In a small salt-water-powered toy, shutting a door presses a contact against a flat metal tab and starts the motor. Design that contact. Each toy has two, so 120,000 are needed a year.

Measure from the centre of its fixing peg, on the contact's face toward the tab:
- The peg is 2.3 mm over its corners. A holder clamps the contact flat against a post there, between ribs 4.7 mm apart.
- The tab's face is touched 7.3 mm below the peg and 3.6 mm out from that face. It leans about 10.6°, its top away from the contact.
- A thin motor lead is soldered on above the peg.
- In the contact's plane the door's wall is an arc of 30.2 mm radius, centred 12 mm inboard of the peg and 23 mm below it.
- Salt spray is likely, and the door is opened often.

Salt and repeated bending call for a stainless spring, and the shape is a constant-width strip, so it is stamped from 301 strip, 0.1 × 4.5 mm, and nickel plated for contact and solder. The 4.5 mm width fits between the ribs and keeps it from turning. A 2.4 mm hole clears the peg.

Below the clamp the strip bends out by 60 degrees, runs 3.9 mm, then folds back through 90 degrees. The fold makes a smooth nose of 0.9 mm outside radius, which slides on the tab without digging in. The tip's corners are rounded to 0.8 mm.

The tail rises 4.2 mm above the hole's centre for the solder joint. Its square corner would lie 30.7 mm from the wall's centre, outside the 30.2 mm arc, so both top corners are cut by 1.6 mm. With the leg at 50 degrees the nose would only just reach the tab, and press on it with no force. The leg is therefore bent 10 degrees further, to 60, so that the free nose stands about 0.55 mm past the tab's face; pushed back by the tab, it presses with about 1 N. At the clamp's lower edge, on a lever of 4.4 mm, that makes 1 × 4.4 / (4.5 × 0.1² / 6), or about 590 MPa. The strip is therefore ordered full hard, which yields at about 965 MPa; soft 301 would stay bent. The model below shows the free shape, before the tab pushes it back.

CAD program (build123d, mm):

```python
"""Terminal."""

from functools import cache
from math import cos, radians, sin
from build123d import *

PLAY = 0.2  # running play on a diameter
PEG_D = 2.2
STRIP_T, STRIP_W, STRIP_R = 0.1, 4.5, 0.8  # the terminals' strip, of full-hard 301
STRIP_TAIL, STRIP_LEGS, STRIP_BENDS = 4.2, (3.3, 3.9, 1.2), (60, -90)  # free; the tab pushes the leg back to about 50
TAIL_CHAMFER = 1.6  # the tail's corners clear the door's dome
STRIP_CORNER = 0.8


def polar(origin, length, angle):
    return origin[0] + length * cos(radians(angle)), origin[1] + length * sin(radians(angle))


def disc(u, v, d):
    with BuildSketch() as sketch:
        with Locations((u, v)):
            Circle(d / 2)
    return sketch.sketch


def prism(sketch, axis, start, end, taper=0):
    """The sketch extruded along "x" (it shows y, z), "y" (x, z) or "z" (x, y); it narrows toward the end by the taper."""
    plane, way = {"x": (Plane.YZ, 1), "y": (Plane.XZ, -1), "z": (Plane.XY, 1)}[axis]
    base = plane.offset(way * start)
    pull = base.z_dir * (way if end > start else -way)
    with BuildPart() as body:
        extrude(base * sketch, abs(end - start), dir=pull)
        if taper:
            sides = [face for face in body.faces() if abs(face.normal_at().dot(pull)) < 0.5]
            draft(sides, Plane(base.origin, z_dir=pull), taper)
    return body.part


def cut(tools):
    add(tools, mode=Mode.SUBTRACT)


def strip_path():
    """The middle line of a terminal, as y and z from its hole: each bend's start, middle and end, between the two tips."""
    radius, heading = STRIP_R + STRIP_T / 2, -90
    at = (-STRIP_T / 2, -STRIP_LEGS[0])
    points = [(-STRIP_T / 2, STRIP_TAIL)]
    for bend, leg in zip(STRIP_BENDS, STRIP_LEGS[1:]):
        inward = heading + (90 if bend > 0 else -90)
        centre = polar(at, radius, inward)
        points += [polar(centre, radius, inward + 180 + bend * part) for part in (0, 0.5, 1)]
        heading += bend
        at = polar(points[-1], leg, heading)
    return points + [at], centre


@cache
def make_terminal():
    tail, *bends, tip = strip_path()[0]
    with BuildPart() as terminal:
        with BuildSketch(Plane.YZ):
            with BuildLine():
                Line(tail, bends[0])
                ThreePointArc(*bends[:3])
                Line(bends[2], bends[3])
                ThreePointArc(*bends[3:])
                Line(bends[5], tip)
            trace(line_width=STRIP_T)
        extrude(amount=STRIP_W / 2, both=True)
        cut(prism(disc(0, 0, PEG_D + PLAY), "y", -1, 1))
        short = terminal.edges().filter_by(lambda edge: abs(edge.length - STRIP_T) < 1e-3)
        fillet(short.sort_by(Axis.Z)[:2], STRIP_CORNER)
        chamfer(terminal.edges().filter_by(Axis.Y).group_by(Axis.Z)[-1], TAIL_CHAMFER)
    return terminal.part


result = make_terminal()
```
